A telescoping pole needs a guide and end stop on the lower end of its inner tube. That tube measures 10 mm outside and 7.6 mm inside, and has a 4.8 mm cross hole through both walls, centred 18 mm above its end. It slides in a tube with a 12.2 mm bore. Near the top of that bore, three dimples reach in to 5.4 mm from the axis and must catch this piece when someone pulls the pole with 50 N. At the bottom it lands on a steel floor with a 6 mm hole. It has to go in by hand, without tools or glue, and run quietly without grease. The year's quantity is 100,000.

Sliding dry and snapping in both suit acetal, injection moulded in one piece.

The head is 11.8 mm across and 8 mm long. It runs with 0.4 mm of play, overlaps each dimple by 0.3 to 0.5 mm when centred, and cannot pass the floor's hole. Two flats at 11.4 mm keep gate and parting line off the bore. The head is hollow from below, for even walls.

A 7.4 mm spigot reaches 23 mm into the tube. A 3.4 mm slot splits it into two prongs, each with a 4 mm barb that stands 0.7 mm into the tube's wall. Going in, each prong bends by 0.7 mm over 13 mm: 1.5 × 2 × 0.7 / 13² = 1.2% strain, which acetal takes once with ease.

The barbs carry the pull: 50 N / (2 × 4 × 0.7) = 9 MPa.

CAD program (FreeCAD, mm):

```python
"""Tube insert."""

from math import radians, tan

import FreeCAD as App
import Part
from FreeCAD import Vector

UPPER_D = 10
UPPER_WALL = 1.2
INSERT_D, INSERT_L, INSERT_FLATS, INSERT_BORE, INSERT_ROOF = 11.8, 8, 11.4, 7.2, 2.5
SPIGOT_D, SPIGOT_L, SPIGOT_ROOT, SPIGOT_CORE, SPIGOT_SLOT = 7.4, 23, 5, 3, 3.4
BARB = 0.7
BARB_D = 4
BARB_AT = 18
CORE_DRAFT = 0.6
LEAN = tan(radians(CORE_DRAFT))
Z_AXIS = Vector(0, 0, 1)


def insert_core(reach=0):
    """The stepped hollow of the insert, drawn out by reach past its mouth."""
    mouth, tip = INSERT_L + reach, SPIGOT_ROOT - INSERT_ROOF
    profile = Part.makePolygon([
        Vector(0, 0, -mouth),
        Vector(INSERT_BORE / 2 + (mouth - INSERT_ROOF) * LEAN, 0, -mouth),
        Vector(INSERT_BORE / 2, 0, -INSERT_ROOF),
        Vector(SPIGOT_CORE / 2, 0, -INSERT_ROOF),
        Vector(SPIGOT_CORE / 2 - SPIGOT_ROOT * LEAN, 0, tip),
        Vector(0, 0, tip),
        Vector(0, 0, -mouth),
    ])
    return Part.Face(profile).revolve(Vector(0, 0, 0), Z_AXIS, 360)


cored = True

spigot, crest = SPIGOT_D / 2, UPPER_D / 2 - UPPER_WALL + BARB
# round, with a ramp on top; they snap into the tube's cross hole
barb_profile = Part.makePolygon([
    Vector(0, 0, 0),
    Vector(0, crest, 0),
    Vector(0, crest, BARB_AT - 1),
    Vector(0, spigot - 0.2, BARB_AT + 1.8),
    Vector(0, 0, BARB_AT + 1.8),
    Vector(0, 0, 0),
])
barbs = Part.Face(barb_profile).revolve(Vector(0, 0, 0), Z_AXIS, 360).common(
    Part.makeCylinder(BARB_D / 2, UPPER_D, Vector(-UPPER_D / 2, 0, BARB_AT), Vector(1, 0, 0))
)

slot_run = 2 * (SPIGOT_L - SPIGOT_ROOT - SPIGOT_SLOT / 2)  # between the centres of the slot's round ends


def slot_outline(y, width):
    """The upright outline of the slot at y."""
    r = width / 2
    low, high = SPIGOT_L - slot_run / 2, SPIGOT_L + slot_run / 2
    return Part.Wire([
        Part.LineSegment(Vector(r, y, low), Vector(r, y, high)).toShape(),
        Part.Arc(Vector(r, y, high), Vector(0, y, high + r), Vector(-r, y, high)).toShape(),
        Part.LineSegment(Vector(-r, y, high), Vector(-r, y, low)).toShape(),
        Part.Arc(Vector(-r, y, low), Vector(0, y, low - r), Vector(r, y, low)).toShape(),
    ])


# slot, with draft both ways
slot = Part.makeLoft([
    slot_outline(1.2 * spigot, SPIGOT_SLOT + 0.2),
    slot_outline(0, SPIGOT_SLOT),
    slot_outline(-1.2 * spigot, SPIGOT_SLOT + 0.2),
], True, True)

body = Part.makeCylinder(INSERT_D / 2, INSERT_L, Vector(0, 0, -INSERT_L)).fuse(
    # the seam is turned to +Y, where the slot opens
    Part.makeCylinder(spigot, SPIGOT_L).rotated(Vector(0, 0, 0), Z_AXIS, 90)
)
end_edges = [
    e for e in body.Edges
    if e.BoundBox.ZMax < -INSERT_L + 0.01 or e.BoundBox.ZMin > SPIGOT_L - 0.01
]
body = body.makeChamfer(0.6, end_edges)
# the gate and parting line lie on the flats
body = body.common(Part.makeBox(
    INSERT_FLATS, 2 * INSERT_D, 4 * SPIGOT_L,
    Vector(-INSERT_FLATS / 2, -INSERT_D, -2 * SPIGOT_L),
))
body = body.fuse(barbs).cut(slot)
if cored:
    body = body.cut(insert_core())

result = body
Part.show(result)
```
